In a toy robot's knee, two small levers on one 3 mm steel pin pass motion from the thigh's link to the shin's link and so keep the foot level. Yours, the second, must follow the first, yet slip at about 0.15 N m when a child bends the leg too far.

Measure along the pin from the floor of the first lever's cup, which is 10 mm across, 2.6 mm deep and holds a rubber ring of 7 × 2 mm. The shin's link lies from 4.1 to 6.7 mm; its 3.16 mm eye must sit 6.5 mm from the knee pin, and it pulls at 39 degrees or more to that lever. A fixed collar, 7 mm across, starts at 4.2 mm round the pin, and a wall closes the space at 6.9 mm. Round the pin a radius of 6.6 mm is free, and more behind it.

Plain pivots greased, the rubber ring dry; indoors; 200,000 a year.

At the slip torque and the worst angle the link pulls with 0.15 / (0.0065 × sin 39°) = 37 N on a pin that stands out from a thin disc. That calls for a stiff plastic, so I mould it in PA6 with 30% glass.

A spigot 7 mm across enters the cup. It leaves 1.5 mm all round for the 2 mm ring, and this squeeze of a quarter gives the friction. The spigot ends 0.1 mm above the cup's floor, and the disc runs 0.1 mm above its rim.

The disc is 1.3 mm thick and 12.4 mm across, inside the free radius, with a lug behind for the link's pin. That pin is 3 mm across and 2.75 mm long. It passes right through the link and ends 0.15 mm from the wall, so the link can't slip off. With the force 1.4 mm from the disc, its root sees 37 × 1.4 / 2.65 = 20 MPa.

A 3.16 mm bore with a lead-in turns on the knee pin.

The model, in CadQuery:

```python
"""Ankle crank, the second lever. The ring on its spigot takes it along with the knee crank, the first, and it hands that on to the shin link.
z = 0 is the spigot's end, 0.1 above the cup's floor. Sizes named _X count from the knee's middle, 0.3 below that floor."""

import cadquery as cq

RIB = 1.2
LINK_R = 6.5
LEG_PIN_D = 3
LINK_T = 2.6
LINK_X = 1.3
SHIN_LINK_X = 4.4
CRANK_CUP_D = 10
CRANK_CUP_FLOOR = 1.4
CRANK_CUP_H = 4
CRANK_RING_GAP = 1.5
KNEE_CRANK_X = 0.2 - LINK_X
ANKLE_CRANK_X = KNEE_CRANK_X + CRANK_CUP_FLOOR + 0.1


def crank_disc():
    """The outline of both cranks at the knee: a disc with a lug for the link's pin."""
    return (
        cq.Sketch()
        .circle(CRANK_CUP_D / 2 + RIB)
        .push([(LINK_R / 2, 0)])
        .slot(LINK_R, 5)
        .reset()
        .clean()
    )


def crank_pin(root):
    return (
        cq.Workplane("XY", origin=(LINK_R, 0, root))
        .circle(LEG_PIN_D / 2)
        .extrude(LINK_T + 0.15)
        .faces(">Z")
        .chamfer(0.3)
    )


r, flange = CRANK_CUP_D / 2 - CRANK_RING_GAP, CRANK_CUP_H - CRANK_CUP_FLOOR
top = SHIN_LINK_X - 0.1 - ANKLE_CRANK_X
spigot = cq.Workplane("XY").circle(r).extrude(flange).faces("<Z").chamfer(0.3)
crank = (
    cq.Workplane("XY", origin=(0, 0, flange))
    .placeSketch(crank_disc())
    .extrude(top - flange)
    .union(spigot)
    .faces(">Z")
    .workplane(origin=(0, 0, 0))
    .hole(LEG_PIN_D + 0.16)
    .faces(">Z")
    .edges("%CIRCLE")
    .edges(cq.selectors.RadiusNthSelector(0))
    .chamfer(0.3)
    .union(crank_pin(top))
)

result = crank
```
